The bell-shaped skirt of a serving robot is formed from 3 mm ABS in a front and a back half, which meet in an upright seam on each side; something must back that seam so that a 45 N push can't step one edge past the other, while the back half still comes off for service. At the seam the skirt's outside lies 277 mm from the middle at 140 above the floor, 264 at 280, 239 at 420, 208 at 560, 168 at 700 and 137 at 800, and its formed inside strays by up to 0.8 mm. A lug ends at height 97 and another begins near 825, two bridges between them leave a passage 11.6 mm wide and 16 deep behind the wall, and 400 pieces are needed a year.

The piece has to follow a long curve, lap both halves and bond to one of them. Cut from 10 mm ABS plate on a router, it gets its curve from the drawing, with no tool, and bonds to the skirt like to like. It stands astride the seam with 5 mm behind each half. Only the front half is bonded; the back one just rests against it and comes away.

It runs from 100 to 815 mm above the floor, between the two lugs, and is 14 mm deep, which passes through the bridges. Because the formed wall strays, the edge stands 0.8 mm off it, and gap-filling adhesive makes up the rest. Eight lands, 24 mm across but for the top one, which the rib's end cuts in half, come within 0.1 mm of the nominal wall. They locate the rib and can be pared where the wall runs thick.

CAD program (build123d, mm):

```python
"""Seam rib, drawn lying down: x is measured from the skirt's middle, y is the height above the floor, and z runs through the thickness, with the seam at z = 5."""

import math
from functools import cache
from itertools import accumulate
from build123d import *

SKIRT_WALL = 3
BOND = 0.2
FILL = 0.8  # line of gap-filling polyurethane along the rib: a formed shell's inside strays by that much
RIB_LAND = 24
FRONT, BACK = -1, 1
SKIRT_ROWS = [(5, 264, 264, 264, 2, 2), (40, 275, 275, 275, 2, 2), (80, 279, 279, 279, 2, 2), (140, 277, 277, 277, 2, 2),
              (280, 264, 262, 262, 2, 2), (420, 239, 232, 232, 2, 2), (560, 208, 195, 195, 2, 2), (700, 168, 150, 150, 2, 2),
              (800, 137, 117, 117, 2.1, 2.1), (870, 114, 95, 95, 2.2, 2.2), (920, 105, 86, 86, 2.2, 2.2), (945, 105, 86, 86, 2.2, 2.2)]
RIB_T = 10
RIB_W = 14
RIB_Z = (100, 815)


def smooth(rows, count):
    """count rows at even steps on natural cubic splines through the given ones."""
    steps = [math.dist(a[:3], b[:3]) for a, b in zip(rows, rows[1:])]
    run, columns = [0, *accumulate(steps)], []
    for v in zip(*rows):
        bend, column = [0.0] * len(v), []
        for _ in range(40):
            for i in range(1, len(v) - 1):
                g, h = steps[i - 1], steps[i]
                bend[i] = (6 * ((v[i + 1] - v[i]) / h - (v[i] - v[i - 1]) / g) - g * bend[i - 1] - h * bend[i + 1]) / (2 * (g + h))
        for k in range(count):
            s = run[-1] * k / (count - 1)
            i = min(sum(r <= s for r in run), len(steps)) - 1
            t = (s - run[i]) / steps[i]
            column.append((1 - t) * v[i] + t * v[i + 1] - steps[i] ** 2 / 6 * t * (1 - t) * ((2 - t) * bend[i] + (1 + t) * bend[i + 1]))
        columns.append(column)
    return list(zip(*columns))


def oval(half, depth, full=2, start=90, count=22):
    """Points round a section, anticlockwise; fullness 2 is an ellipse, 3 a rounded square."""
    turns = [math.radians(start + 360 * k / count) for k in range(count)]
    radii = [(abs(math.cos(t)) ** full + abs(math.sin(t)) ** full) ** (-1 / full) for t in turns]
    return [(half * r * math.cos(t), depth * r * math.sin(t)) for r, t in zip(radii, turns)]


def skin(rings, out=0):
    """A smooth solid lofted through rings of points, each moved out along the surface's normal; a chord closes it on the side that is trimmed away."""
    sections = []
    for i, ring in enumerate(rings):
        below, above, n = rings[max(i - 1, 0)], rings[min(i + 1, len(rings) - 1)], len(ring)
        rounds = [8 * (ring[(k + 1) % n] - ring[k - 1]) - (ring[(k + 2) % n] - ring[k - 2]) for k in range(n)]
        points = [p + way.cross(b - a).normalized() * out for p, way, a, b in zip(ring, rounds, below, above)]
        if i in (0, len(rings) - 1):  # the ends stay flat
            way = (ring[n // 4] - ring[0]).cross(ring[n // 2] - ring[0]).normalized()
            level = sum(p.dot(way) for p in points) / n
            points = [p + way * (level - p.dot(way)) for p in points]
        bow = Edge.make_spline(points[2:-1], parameters=list(range(n - 3)))
        sections.append(Wire([bow, Edge.make_line(points[-2], points[2])]))
    return Solid.make_loft(sections)


def upright(rows, count, side):
    """Rings for the front or back half. A full section's middle lies a little past the seam, which gives the half its draft."""
    rings = []
    for z, half, depth, full in smooth([(r[0], r[1], r[2 + (side == BACK)], r[4 + (side == BACK)]) for r in rows], count):
        lean = max(0.22 * (full - 2), 0)
        wide = half / (1 - (lean / (1 + lean)) ** full) ** (1 / full)
        rings.append([Vector(x, y - side * lean * depth, z) for x, y in oval(wide, depth * (1 + lean), full, -90 * side)])
    return rings


@cache
def skirt_body(side, out=0):
    return skin(upright(SKIRT_ROWS, 24, side), out)


def hit(body, start, way):
    """Where a ray from outside meets a body, as a plane whose z points outward and whose y points up."""
    found = body.find_intersection_points(Axis(start, way))
    point, normal = min(found, key=lambda pair: (pair[0] - Vector(start)).length)
    normal = normal if normal.dot(Vector(way)) < 0 else -normal
    return Plane(point, Vector(0, 0, 1).cross(normal), normal)


def arcs(points):
    """A chain of arcs, each through three points."""
    for k in range(0, len(points) - 2, 2):
        ThreePointArc(*points[k:k + 3])


def landed(outline, spots, length):
    """Starts the sketch of a piece that is bonded in a shell: outline gives its face for a gap to the wall, which it nears only at the spots."""
    close = outline(BOND / 2)
    add([outline(FILL), *(close & Pos(spot) * Face(Wire.make_circle(length / 2)) for spot in spots)])


def strip(outer, inner=(), foot=()):
    """The face between two chains of arcs, whose starts may be joined over a foot; without the inner one, a chord closes it."""
    with BuildSketch(mode=Mode.PRIVATE) as face:
        with BuildLine():
            arcs(outer)
            if inner:
                arcs(inner)
                Polyline(outer[0], *foot, inner[0])
            Line(outer[-1], inner[-1] if inner else outer[0])
        make_face()
    return face.sketch


def seam_backing(body, wall, first, last, way, steps):
    """A rib that lies behind the seam and laps both halves. Its edge follows the shell as seen along way from the line between two x, z points."""
    first, last, way = Vector(first), Vector(last), Vector(way)
    starts = [first + (last - first) * k / steps for k in range(steps + 1)]
    spots = [[hit(body(side, -wall), (p.X, side * RIB_T / 2, p.Y), (way.X, 0, way.Y)) for side in (FRONT, BACK)] for p in starts]
    edge = lambda gap: [p + way * max((Vector(s.origin.X, s.origin.Z) - p).length - gap / Vector(s.z_dir.X, s.z_dir.Z).dot(way) for s in two) for p, two in zip(starts, spots)]
    with BuildPart() as part:
        with BuildSketch():
            landed(lambda gap: strip(edge(gap), [p + way * RIB_W for p in edge(FILL)]), edge(0)[2::4], RIB_LAND)
        extrude(amount=RIB_T)
    return part.part


result = seam_backing(skirt_body, SKIRT_WALL, *((400, z) for z in RIB_Z), (-1, 0), 30)
```
